A servo's upper housing closes the gear room, holds the output shaft's upper bearing and bolts the servo to its frame. Measured up from its rim and along from mid-length of the 40.5 x 20 mm body, it fits a lip 39.24 x 18.74 x 1 mm, round which its rim squeezes an O-ring of 0.6 cord to 0.5; frame screws use open 5 mm holes on 49.5 x 10 with the mounting face at 3.5; a 10 x 2.5 bearing lies at x -10.25, height 10.9, under a shaft O-ring of 0.7 cord in a 5.1 groove, with the horn starting at 14.9; two 3.52 mm flanged bushes for gear pins enter at x 0.75 and 10.35, height 11, the pins ending at 12.2 and 12.6. Gears of 16.7 mm (output, top at 8.1), 15 mm (x 0.75, top at 10.5) and 15.4 mm (x 10.35, top at 3.7, its 5.8 mm pinion to 10.6) turn inside, a 2 mm pin on the output gear at radius 5.7, up to 10.7, must stop 70° either side of the lead end, and M2 screws at ±17.75, ±7.5 reach 6.0; the bearing takes 121 N, each frame screw 38 N, and 1,500 are made yearly.

Bearing and bush seats must line up with pins that stand in another case, so all of them are milled from the open side in one clamping, in 6061-T6.

- **Ears:** 2.2 mm thick. A screw load of 38 N, 4.5 mm from the body, on half the ear's width gives 38 x 4.5/(10 x 2.2²/6) = 21 N/mm².
- **Bearing:** its seat is 2.5 mm deep from a ceiling at 11.0, which leaves 0.1 mm of end play. A stepped boss gives 1 mm of metal above the relief.
- **Shaft hole:** 6.3 mm, which squeezes the 0.7 mm cord to 0.6.
- **Stop:** a curved recess 2.2 mm wide. It fits the 2 mm pin closely, so its rounded ends bear on a broad face.
- **Threads:** M2 for 5.8 mm above the lip seat; the screws engage 5 mm.

The raised pad gives depth over the two blind bush seats.

CAD program (build123d, mm):

```python
"""Top case. Its origin lies on the rim, at TOP_Z; names that end in _Z are heights above the servo's base."""

import math
from build123d import *

CASE_L, CASE_W, CASE_R = 40.5, 20, 1.2
WALL = 1.2
EDGE = 0.3  # chamfer on the edges that show
LEAD_IN = 0.2  # chamfer on seats and lips
COVER_Z = 4.4  # rim of the bottom cover
SEAL_GAP = 0.5  # each case O-ring shows in this gap
RED_H = 17.9  # outer wall of the middle case
RIM, RIM_R = 0.6, 1.1  # the covers' rims round the lips of the middle case
RIM_H = 1
RED_Z = COVER_Z + SEAL_GAP
TOP_Z = RED_Z + RED_H + SEAL_GAP
ROOM_R = CASE_W / 2 - WALL
SCREW_IN = 2.5  # case screws from both outer faces
SCREWS = [(i * (CASE_L / 2 - SCREW_IN), j * (CASE_W / 2 - SCREW_IN)) for i, j in ((-1, -1), (1, -1), (1, 1), (-1, 1))]
CASE_SCREW_D = 2
CASE_TAP_DRILL = 1.6
CASE_TAP_L = 5.8
CASE_DRILL_L = 7.2
MOTOR_PINION, WHEEL_1 = (0.3, 14, 0.3), (0.3, 50, -0.3)
PINION_3, OUTPUT_WHEEL = (0.5, 12, 0.3), (0.5, 32, -0.3)
OUTPUT_X = -CASE_L / 2 + CASE_W / 2
CENTRE_X = OUTPUT_X + PINION_3[0] * (PINION_3[1] + OUTPUT_WHEEL[1]) / 2
MOTOR_X = CENTRE_X + WHEEL_1[0] * (MOTOR_PINION[1] + WHEEL_1[1]) / 2
STOP_ANGLE = 70
EAR_L, EAR_Z, EAR_T = 55, 26.8, 2.2
EAR_HOLE, EAR_SLOT, EAR_PITCH_X, EAR_PITCH_Y = 5, 2.4, 49.5, 10  # standard servo mount
EAR_EDGE, EAR_EDGE_X = 0.2, 22.6  # the ears' chamfer stops short of the body
FACE_Z, PAD_Z = 35.8, 37
PAD_W, PAD_END_X, PAD_R = 16.2, 18.1, 0.8
SCALLOP_X, SCALLOP_R = -3.6, 2.6
STEPS = [(12.6, 37.5), (9.6, 38)]  # the output boss: diameter, top
SHAFT_HOLE = 6.3
STOP_Z, CEILING_Z = 31.7, 34.3
GEAR_3_ROOM_R, BEARING_WAY = 7.9, 10.4
STOP_R, STOP_TRACK = 5.7, 2.2  # radius and width of the stop pin's recess, whose ends fit the pin closely
BEARING_D = 10
BEARING_W = 2.5
BEARING_RELIEF_D = 8.4
STOP_PIN_D = 2
BUSH_SEAT = 3.5
BUSH_SEAT_L = 1.9
BUSH_DRILL, REAMER_SHORT = 3.4, 0.5  # a reamer stops short of a blind hole's floor
UP = (Align.CENTER, Align.CENTER, Align.MIN)


def case_outline(inset=0.0, radius=CASE_R):
    with BuildSketch() as outline:
        RectangleRounded(CASE_L - 2 * inset, CASE_W - 2 * inset, radius)
    return outline.sketch


def oval(radius):
    """The round-ended room inside the cases."""
    with BuildSketch() as outline:
        SlotCenterToCenter(-2 * OUTPUT_X, 2 * radius)
    return outline.sketch


def ear_outline():
    with BuildSketch() as outline:
        RectangleRounded(EAR_L, CASE_W, CASE_R)
        with GridLocations(EAR_PITCH_X, EAR_PITCH_Y, 2, 2):
            Circle(EAR_HOLE / 2, mode=Mode.SUBTRACT)
        with GridLocations(EAR_L, EAR_PITCH_Y, 2, 2):
            Rectangle(EAR_L - EAR_PITCH_X, EAR_SLOT, mode=Mode.SUBTRACT)
    return outline.sketch


def pad_outline():
    with BuildSketch() as outline:
        with Locations((OUTPUT_X, 0)):
            Circle(PAD_W / 2)
            Rectangle(PAD_END_X - OUTPUT_X, PAD_W, align=(Align.MIN, Align.CENTER))
        with Locations((SCALLOP_X, -PAD_W / 2), (SCALLOP_X, PAD_W / 2)):
            Circle(SCALLOP_R, mode=Mode.SUBTRACT)
        fillet(outline.vertices().filter_by(lambda v: v.X > OUTPUT_X + 1 and abs(v.Y) > PAD_W / 2 - 0.01), PAD_R)
    return outline.sketch


def upper_room():
    """Room under the ceiling for the gears at CENTRE_X and MOTOR_X and the way of the upper bearing."""
    with BuildSketch() as outline:
        with Locations(((CENTRE_X - OUTPUT_X) / 2, 0)):
            SlotCenterToCenter(-OUTPUT_X - CENTRE_X, 2 * GEAR_3_ROOM_R)
        with Locations((OUTPUT_X, 0)):
            Circle(BEARING_WAY / 2)
    return outline.sketch


def stop_track():
    """The stop pin's curved recess; the pin meets its ends at STOP_ANGLE."""
    half = STOP_ANGLE - math.degrees((STOP_TRACK - STOP_PIN_D) / 2 / STOP_R)
    with BuildSketch() as outline:
        SlotArc(Edge.make_circle(STOP_R, Plane((OUTPUT_X, 0, 0)), 180 - half, 180 + half), STOP_TRACK)
    return outline.sketch


def turned(profile):
    """The half section of a round piece, from (diameter, height) corners."""
    with BuildSketch(Plane.XZ) as section:
        Polygon(*[(d / 2, z) for d, z in profile], align=None)
    return section.sketch


def seat(d, depth, way=1):
    """Profile of a flat-bottomed seat with a lead-in, from its mouth at height 0."""
    return [(0, 0), (d + 2 * LEAD_IN, 0), (d, way * LEAD_IN), (d, way * depth), (0, way * depth)]


def bush_seat(way):
    reamed = BUSH_SEAT_L - REAMER_SHORT
    return [*seat(BUSH_SEAT, reamed, way)[:-1], (BUSH_DRILL, way * reamed), (BUSH_DRILL, way * BUSH_SEAT_L), (0, way * BUSH_SEAT_L)]


def outer_edges(part, z):
    """The outer edges of the flat faces at that height."""
    faces = part.faces().filter_by(Plane.XY).filter_by_position(Axis.Z, z - 1e-3, z + 1e-3)
    return [edge for face in faces for edge in face.outer_wire().edges()]


outline, recess, ears, pad = case_outline(), case_outline(RIM, RIM_R), ear_outline(), pad_outline()
room, upper, track = oval(ROOM_R), upper_room(), stop_track()
face, ceiling, stop = FACE_Z - TOP_Z, CEILING_Z - TOP_Z, STOP_Z - TOP_Z
with BuildPart() as case:
    extrude(Pos(0, 0, EAR_Z - TOP_Z) * ears, amount=EAR_T)
    chamfer(outer_edges(case, EAR_Z + EAR_T - TOP_Z), EAR_EDGE)
    with BuildSketch(Plane.XY.offset(EAR_Z - TOP_Z)):
        Rectangle(2 * EAR_EDGE_X, CASE_W)
        with GridLocations(EAR_PITCH_X, EAR_PITCH_Y, 2, 2):
            Circle(EAR_HOLE / 2 + EDGE, mode=Mode.SUBTRACT)
    extrude(amount=EAR_T)
    extrude(outline, amount=face)
    chamfer(outer_edges(case, face), EDGE)
    extrude(Pos(0, 0, face) * pad, amount=PAD_Z - FACE_Z, dir=(0, 0, 1))
    chamfer(outer_edges(case, PAD_Z - TOP_Z), EDGE)
    for d, z in STEPS:
        with Locations((OUTPUT_X, 0, PAD_Z - TOP_Z)):
            Cylinder(d / 2, z - PAD_Z, align=UP)
        chamfer(outer_edges(case, z - TOP_Z), EDGE)
    # Recess for the upper lip, gear rooms and the stop pin's track
    extrude(recess, amount=RIM_H, mode=Mode.SUBTRACT)
    extrude(room, amount=stop, mode=Mode.SUBTRACT)
    extrude(upper, amount=ceiling, dir=(0, 0, 1), mode=Mode.SUBTRACT)
    extrude(track, amount=ceiling, dir=(0, 0, 1), mode=Mode.SUBTRACT)
    # Seats of the bearing and the pin bushes
    for x, profile in ((OUTPUT_X, seat(BEARING_D, BEARING_W)), (CENTRE_X, bush_seat(1)), (MOTOR_X, bush_seat(1))):
        revolve(Pos(x, 0, ceiling) * turned(profile), Axis((x, 0, 0), (0, 0, 1)), mode=Mode.SUBTRACT)
    with Locations((OUTPUT_X, 0, ceiling)):
        Cylinder(BEARING_RELIEF_D / 2, BEARING_W + LEAD_IN, align=UP, mode=Mode.SUBTRACT)
        Hole(SHAFT_HOLE / 2)
    with Locations((OUTPUT_X, 0, ceiling + BEARING_W + LEAD_IN)):
        Cone(SHAFT_HOLE / 2 + LEAD_IN, SHAFT_HOLE / 2, LEAD_IN, align=UP, mode=Mode.SUBTRACT)  # leads the O-ring in
    # M2 for the case screws
    with Locations(*[(x, y, RIM_H) for x, y in SCREWS]):
        Cylinder(CASE_SCREW_D / 2, CASE_TAP_L, align=UP, mode=Mode.SUBTRACT)
        Cylinder(CASE_TAP_DRILL / 2, CASE_DRILL_L, align=UP, mode=Mode.SUBTRACT)

result = case.part
```
